Each arm of a folding spray drone hinges on a block held between two hub plates. The block carries the arm's lift in flight and lets it swing 90° down for transport.
Datum: arm axis, midway between plates 48 mm apart; x = 0 is the plane where the raised arm's end stops, x outwards.
- Plates: four M4 screws above and four below, at x = −20 and −8, y = ±26.
- Arm end: 46 × 46 mm square.
- Pivot: 6 mm shoulder screw across the arm at x = 6, z = −17. Its nut seats on the 60.2 mm shoulder.
- Lock: M8 × 1 sprung plunger across the arm at x = 13, z = 15, fitted from either side.
- Two 4 mm leads and a signal wire pass along the axis; their 15.6 × 8.2 mm plug must go through.
- Load: 49 N·m upwards about the pivot.
- Outdoors, in spray. 1,200 a year.

The lift should go into a solid face, not the lock. With the pivot low, 49 N·m presses the arm's top edge on the block about 39 mm above it, with 1,250 N. So the block has a flat face at x = 0 and two cheeks beyond it.

It is milled from 6061-T6. The cheeks stand 46.3 mm apart, 0.3 mm more than the arm. The block is 60 mm wide, just under the screw's shoulder, so tightening the nut can't pinch the hinge. Each cheek is 6.85 mm thick; half the pivot load bears on it at 625 / (6 × 6.85) = 15 MPa.

A 44 × 42 mm window with 8 mm corners passes leads and plug. It leaves 8 mm side walls for the M4 threads, which are 8 mm deep, and a 3 mm bar above, where the arm presses. Both cheeks are threaded for the plunger, so one part serves either side.

The part in build123d (millimetres):

```python
"""Arm root. The block between the plates; x = 0 is the face that takes the lift."""

from build123d import *

HUB_GAP = 48
ROOT_L = 26
ROOT_W = 60
CHEEK_L = 20
FOLD_PLAY = 0.3
ROOT_WINDOW = (44, 42, 8)  # cable way: width, height, corner
ROOT_HOLES, ROOT_TAP = [(x, y) for x in (-20, -8) for y in (-26, 26)], 8
KNUCKLE_W = 46
FOLD_PIVOT = (6, -17)
FOLD_LOCK = (13, 15)
PITCH = {3: 0.5, 4: 0.7, 5: 0.8, 6: 1, 8: 1}
Y = Vector(0, 1, 0)
Z = Vector(0, 0, 1)
UP = (Align.CENTER, Align.CENTER, Align.MIN)


def facing(at, way):
    """A place at a point, with its z along way."""
    return Location(Plane(at, z_dir=way))


def rod(at, way, d, length, mode=Mode.ADD):
    with Locations(facing(at, way)):
        Cylinder(d / 2, length, align=UP, mode=mode)


def hole(at, way, d, depth):
    rod(at, way, d, depth, Mode.SUBTRACT)


def tapped(at, way, d, depth):
    """A blind thread, drilled three pitches deeper."""
    hole(at, way, d, depth)
    hole(at, way, d - PITCH[d], depth + 3 * PITCH[d])


with BuildPart() as root:
    with BuildSketch(Plane.XZ) as side:
        with Locations(((CHEEK_L - ROOT_L) / 2, 0)):
            Rectangle(ROOT_L + CHEEK_L, HUB_GAP)
        fillet(side.vertices().group_by(Axis.X)[-1], 4)
    extrude(amount=ROOT_W / 2, both=True)
    Box(CHEEK_L, KNUCKLE_W + FOLD_PLAY, HUB_GAP, align=(Align.MIN, Align.CENTER, Align.CENTER), mode=Mode.SUBTRACT)
    with BuildSketch(Plane.YZ):
        RectangleRounded(*ROOT_WINDOW)
    extrude(amount=-ROOT_L, mode=Mode.SUBTRACT)
    for x, y in ROOT_HOLES:
        tapped((x, y, HUB_GAP / 2), -Z, 4, ROOT_TAP)
        tapped((x, y, -HUB_GAP / 2), Z, 4, ROOT_TAP)
    hole((FOLD_PIVOT[0], -ROOT_W / 2, FOLD_PIVOT[1]), Y, 6.1, ROOT_W)
    hole((FOLD_LOCK[0], -ROOT_W / 2, FOLD_LOCK[1]), Y, 8, ROOT_W)  # M8 x 1 for the plunger, in either cheek

result = root.part
```
